The upper half of a serving robot stands on a single square steel tube, 35 mm with 4 mm corners, and this part joins that tube to a flat aluminium deck. The tube is welded in and ends 2 mm above the deck. Four M6 screws with nuts go through the deck at ±40 mm from the tube's axis in both directions. Dishes held out in front, together with a hard push at shoulder height, bend the joint with about 100 N m. Cable grommets in the deck leave 60 mm free to each side of the axis. It works indoors, and 150 are needed a year.

The joint is a flat plate that the tube stands in. Under 100 N m it tips about its edge, 50 mm from the axis, and the two far screws pull with 100 / 0.09 = 1,110 N. The same force presses up at the edge, 32.5 mm outside the tube's face, so the plate bends with 36 N m. At 100 wide and 6 thick that is 36,000 / 600 = 60 MPa, well inside mild steel's 235.

The square is 100 mm with 8 mm corners, which leaves 10 mm beyond each screw's centre and stays clear of the grommets. The window is 35.2 square: it holds the tube in place for welding with 0.1 mm to each side. The screw holes are 6.6.

Laser cutting makes the outline, window and holes in one go, so the tube and the screws share one reference. The foot is painted together with the welded column.

CAD program (build123d, mm):

```python
"""Column foot."""

from build123d import *

PLATE_T = 6
TUBE = 30
TUBE_CORNER = 3
TUBE_PLAY = 0.2
COLUMN = 35
FOOT, FOOT_SCREWS = 100, 80


def corners(size):
    return [(x * size[0] / 2, y * size[1] / 2) for y in (-1, 1) for x in (-1, 1)]


CLEAR = {3: 3.4, 4: 4.5, 5: 5.5, 6: 6.6, 8: 9}
FOOT_HOLES = corners((FOOT_SCREWS, FOOT_SCREWS))


def tube_plate(radius, holes, window=(TUBE + TUBE_PLAY, TUBE + TUBE_PLAY)):
    """A disc, or the square foot, with a window that locates a tube."""
    with BuildSketch() as outline:
        Circle(radius) if radius else RectangleRounded(FOOT, FOOT, 8)
        RectangleRounded(*window, TUBE_CORNER, mode=Mode.SUBTRACT)
        for at, size in holes:
            with Locations(at):
                Circle(size / 2, mode=Mode.SUBTRACT)
    return outline.sketch


with BuildPart() as foot:
    extrude(tube_plate(None, [(at, CLEAR[6]) for at in FOOT_HOLES], (COLUMN + TUBE_PLAY, COLUMN + TUBE_PLAY)), PLATE_T)

result = foot.part
```
